The visible ring round a pool robot's jet nozzle also keeps two swinging flaps in place. Design that ring.

Heights run outward from the floor of its recess, other distances from the nozzle's axis:
- The recess is 66 mm across at its floor. Its lower wall lies level while the nozzle tilts up by 18 degrees, so it falls away from the axis: it is 33.2 mm below it at the floor and 34.6 mm at 4 mm height.
- A seat inside it carries the flaps' four pivots from below. They are 2 mm across, at 7.6 mm height, 20 mm to each side, and lie 16.5 to 19.1 mm above and below the axis.
- The flaps are 2.4 mm thick from 7.6 mm up. Closed, they fill a 56.4 mm round cut off 17.4 mm to each side. Their knuckles, 3.6 mm across, reach 16.5 mm above and below the axis.
- In front of each knuckle the flap has a flat bevel that runs from (1.6, 0.8) to (-5.4, 2.4) mm, measured from the pivot outward from the axis and forward.
- The flaps must open by 80 degrees and stop there.
- Two 2.9 x 9.5 mm screws come from behind through 2.6 mm, 26.5 mm to each side.
- Sun, chlorine and bumps against walls.
- 60,000 a year.

Three jobs shape the ring: closing the pivots' bearings, stopping the flaps and looking finished. ABS of a grade stabilised against sunlight suits the visible face, and a two-plate mould makes all of it.

It is 65.2 mm across and 10 mm deep. At the floor it clears the recess by 0.4 mm at the top and sides; below, the gap grows from 0.6 mm at the floor to 2.1 mm at 4 mm height. A thin skirt stands on the floor and carries a 2.4 mm front plate, level with the closed flaps. The opening follows the flaps but leaves the ring standing over the ends of their pivots. There, half-round grooves of 2.3 mm close over the pivots, so fitting the ring traps both flaps.

Between the pivots a slot gives each knuckle 0.25 mm of room. The slot narrows toward the front, to 21.3 mm from the axis. At that distance its edge meets the flap's bevel at 80 degrees, so the stop costs no extra feature.

Two bosses, 5.8 mm across, take the screws. Their holes are 8.3 mm deep, and the screws reach 6.9 mm into them. Left open, the gap between each boss and the skirt would narrow from 1 mm at the floor to 0.2 mm at the front plate, and the mould's steel would soon break there. So a web, 4.2 mm wide at the plate, fills each gap down to the floor; the steel beside it is at least 0.9 mm thick.

The model, in build123d:

```python
"""Nozzle ring. X runs to the sides, Y up and Z outward along the nozzle's axis; the recess's floor is at Z = -8."""

from math import cos, radians, sin, tan
from build123d import *

CUT = Mode.SUBTRACT
BOTH = (1, -1)
CORNERS = ((1, 1), (-1, 1), (-1, -1), (1, -1))
RING_RADIUS, RING_FACE, RING_SEAT = 32.6, 2, -8
RING_SCREW, RING_WEB = 26.5, 4.2
FLAP_RADIUS, FLAP_EDGE, FLAP_HINGE, FLAP_BACK, FLAP_KNUCKLE, FLAP_OPEN = 28.2, 17.4, 20, -0.4, 16.6, 80
FLAP_BEVEL, FLAP_HEEL, KNUCKLE_RADIUS = 5.4, (1.6, 0.8), 1.8
FLAP_PIN_D, FLAP_PIN_END = 2, 19.1
PILOT_D = 2.4
BOSS_D = 6.6


def turned(point, angle):
    x, y, *rest = point
    return [x * cos(radians(angle)) - y * sin(radians(angle)), x * sin(radians(angle)) + y * cos(radians(angle)), *rest]


def circle(d, at=(0, 0)):
    return Pos(*at) * Face(Wire.make_circle(d / 2))


def upright(face):
    return face if face.normal_at().Z > 0 else -face


def outline(*corners):
    """A closed outline of lines; a corner given as [(x, y)] is a point on an arc between its neighbours."""
    edges, here, via = [], corners[0], None
    for corner in (*corners[1:], corners[0]):
        if isinstance(corner, list):
            via = corner[0]
            continue
        edges.append(Edge.make_three_point_arc(here, via, corner) if via else Edge.make_line(here, corner))
        here, via = corner, None
    return upright(Face(Wire(edges)))


def prism(face, z0, z1, draft=0):
    """The outline at z0, drawn up or down to z1 and narrowing by the draft."""
    way = Vector(0, 0, abs(z1 - z0))
    solid = Solid.extrude_taper(face, way, draft) if draft else Solid.extrude(face, way)
    return Pos(0, 0, z0) * (solid if z1 > z0 else solid.mirror(Plane.XY))


def along_y(face, y0, y1, draft=0):
    """An outline drawn in X and Z."""
    return Plane.XZ.location * prism(face, -y0, -y1, draft)


def spun(*corners, at=(0, 0)):
    """A profile in radius and height, revolved about an upright axis."""
    return Pos(*at) * Solid.revolve(Plane.XZ.location * outline(*corners), 360, Axis.Z)


def post(d, z0, z1, at=(0, 0), draft=0):
    """Diameter d at z0, narrowing by the draft toward z1."""
    return spun((0, z0), (d / 2, z0), (d / 2 - abs(z1 - z0) * tan(radians(draft)), z1), (0, z1), at=at)


def boss(end, root, at, d=BOSS_D):
    return post(d, end, root, at, -0.75)


def pilot(mouth, floor, at, d=PILOT_D):
    """The cored hole for a thread-forming screw, with its lead-in."""
    lead = 0.4 if floor > mouth else -0.4
    return spun((0, mouth), (d / 2 + 0.4, mouth), (d / 2, mouth + lead), (d / 2 - abs(floor - mouth) * tan(radians(0.6)), floor), (0, floor), at=at)


def flap_pivots():
    """Room for the four pivots of a pair of flaps."""
    return [along_y(circle(FLAP_PIN_D + 0.3, (i * FLAP_HINGE, FLAP_BACK)), j * (FLAP_KNUCKLE - 1), j * (FLAP_PIN_END + 0.3)) for i, j in CORNERS]


r, thick = RING_RADIUS, RING_FACE - FLAP_BACK
(x0, z0), (x1, z1) = (turned(p, -FLAP_OPEN) for p in (FLAP_HEEL, (-FLAP_BEVEL, thick)))
stop = FLAP_HINGE + x0 + (x1 - x0) * (thick - z0) / (z1 - z0)  # this edge stops the open flap
cover, clear = FLAP_EDGE + 0.5, FLAP_HINGE + KNUCKLE_RADIUS + 0.25
slot = [(clear + 0.05, FLAP_BACK), (clear, FLAP_BACK + 0.9), (stop + 0.02, RING_FACE - 0.8), (stop, RING_FACE)]
with BuildPart() as part:
    add(spun((0, RING_FACE), (r - 2, RING_FACE), (r - 1.5, RING_FACE - 0.5), (r - 1.3, -1.4), (r - 0.2, -1.8), (r, RING_SEAT), (r - 2.2, RING_SEAT), (r - 2.9, FLAP_BACK), (0, FLAP_BACK)))
    add([boss(RING_SEAT, FLAP_BACK + 1, (s * RING_SCREW, 0), 5.8) for s in BOTH])
    # A web fills the gap between each boss and the skirt, where the mould's steel would be too thin to last
    near, far, half = RING_SCREW + 1.8, r - 1.8, RING_WEB / 2
    web = prism(outline((near, -half), (far, -half), (far, half), (near, half)), FLAP_BACK + 1, RING_SEAT, 0.5)
    add([web, Rot(0, 0, 180) * web])
    add([pilot(RING_SEAT, 0.3, (s * RING_SCREW, 0)) for s in BOTH], mode=CUT)
    mouth = spun((0, FLAP_BACK), (FLAP_RADIUS + 0.3, FLAP_BACK), (FLAP_RADIUS + 1.2, RING_FACE), (0, RING_FACE))
    # The ring reaches over the flaps' corners to hold their pivots
    add(along_y(outline((cover, FLAP_BACK), (cover, 0.5), (cover + 1.5, RING_FACE), (-cover - 1.5, RING_FACE), (-cover, 0.5), (-cover, FLAP_BACK)), -30, 30) & mouth, mode=CUT)
    add(along_y(outline(*slot, *[(-x, z) for x, z in slot[::-1]]), -FLAP_KNUCKLE - 0.2, FLAP_KNUCKLE + 0.2), mode=CUT)
    add(flap_pivots(), mode=CUT)

result = part.part
```
